A clear plastic pane covers the level slot in a dryer's door. It needs an outer part that presses it evenly on its gasket and leaves the view open.

Datum: the pane's centre, on its outer face, which is curved to a radius of 282.6 mm about an upright axis.
- Pane: 2 mm thick, 44 mm wide and 200 mm high, on a thin silicone gasket.
- View to keep free: 17 × 170 mm, upright, with round ends, in the middle.
- Screws: six M4 with 8 mm heads, 3.1° to either side, at mid-height and 91.5 mm above and below.
- The pane may reach 140 °C inside. The gasket must stay tight between the screws.
- People brush against it when they open the door or wipe the window.
- Needed: 800 a year.

Screws straight on the plastic would press only under their heads, and the pane could lift from its gasket in the 91.5 mm between them. The frame is there to bridge that distance. In 1.21 mm stainless steel it is far stiffer than the pane: 200,000 × 1.21³ against about 2,500 × 2³, or 18 times.

That is still too little for a gasket of solid silicone, 1 mm thick and squeezed by 0.2 mm. Each upright strip of the frame is 13.5 mm wide, with I = 13.5 × 1.21³ / 12 = 2.0 mm⁴. Held at two screws, it bows by those 0.2 mm under 384 × 200,000 × 2.0 × 0.2 / 91.5⁴ = 0.44 N/mm, or 0.03 MPa. Solid silicone pushes back with some 0.4 MPa, so midway between the screws it is hardly pressed at all. The gasket's designer is therefore asked for soft silicone sponge, also 1 mm thick, so that the frame's radius stays the same: it pushes with about 0.05 MPa, and keeps about a third of its squeeze there.

The frame has the pane's outline, so the gasket is pressed right to its edge. The slot is 17 × 170 mm and hides nothing of the view. The screw holes, 4.5 mm wide, lie midway between slot and outer edge. An 8 mm head then sits wholly on metal, with 2.5 mm of flat to spare on either side.

The blank is laser-cut and rolled to the pane's outer radius, so it does not bend the pane as the screws are tightened. Hands pass over the edges of its outer face, and could be cut if these stayed square, as the laser leaves them. They are broken by 0.3 mm, on the flat blank. 304 needs no paint, which wiping would wear off those edges.

The part in CadQuery (millimetres):

```python
"""Window frame.

The origin lies on the axis of the pane's curve, at the pane's mid-height. The brief's datum is at y = -282.56, and -y points out of the door.
"""

import math
import cadquery as cq

G18 = 1.21
PAD_T = 4.76
CLEAR = {3: 3.4, 4: 4.5, 5: 5.5, 6: 6.6, 8: 9, 12: 12.5, 16: 16.4, 20: 20.4}  # clearance holes
BARREL_R = 275
DOOR_R1 = BARREL_R + PAD_T
WINDOW_W = 44
WINDOW_H = 200
WINDOW_CORNER = 4
SLOT_W, SLOT_H = 17, 170
WINDOW_SCREW_AT, WINDOW_SCREW_PITCH = 3.1, 91.5
WINDOW_SEAL_T, WINDOW_SQUEEZE, PANE_T = 1, 0.2, 2
PANE_R = DOOR_R1 + WINDOW_SEAL_T - WINDOW_SQUEEZE
LID_R = 297
EDGE_BREAK = 0.3  # on the outer face, because hands pass over it


def curved_plate(r0, r1, half, high, corner, middle=0):
    """A rolled plate with round corners, half degrees to each side of the angle middle."""
    return (
        cq.Workplane("XZ")
        .moveTo((r0 + r1) / 2, 0)
        .rect(r1 - r0, high)
        .revolve(2 * half, (0, 0, 0), (0, 1, 0))
        .edges("%LINE and (not |Z)")
        .fillet(corner)
        .rotate((0, 0, 0), (0, 0, 1), middle - half - 90)
    )


r = PANE_R + PANE_T
t = G18

part = curved_plate(r, r + t, math.degrees(WINDOW_W / 2 / PANE_R), WINDOW_H, WINDOW_CORNER)

screws = (
    cq.Workplane("XZ", origin=(0, -r, 0))
    .rarray(1, WINDOW_SCREW_PITCH, 1, 3)
    .circle(CLEAR[4] / 2)
    .extrude(10, both=True)
)
for angle in (-WINDOW_SCREW_AT, WINDOW_SCREW_AT):
    part = part.cut(screws.rotate((0, 0, 0), (0, 0, 1), angle))

sight_slot = cq.Workplane("XZ").slot2D(SLOT_H, SLOT_W, 90).extrude(LID_R)

result = part.cut(sight_slot).faces("<Y").edges().chamfer(EDGE_BREAK)
```
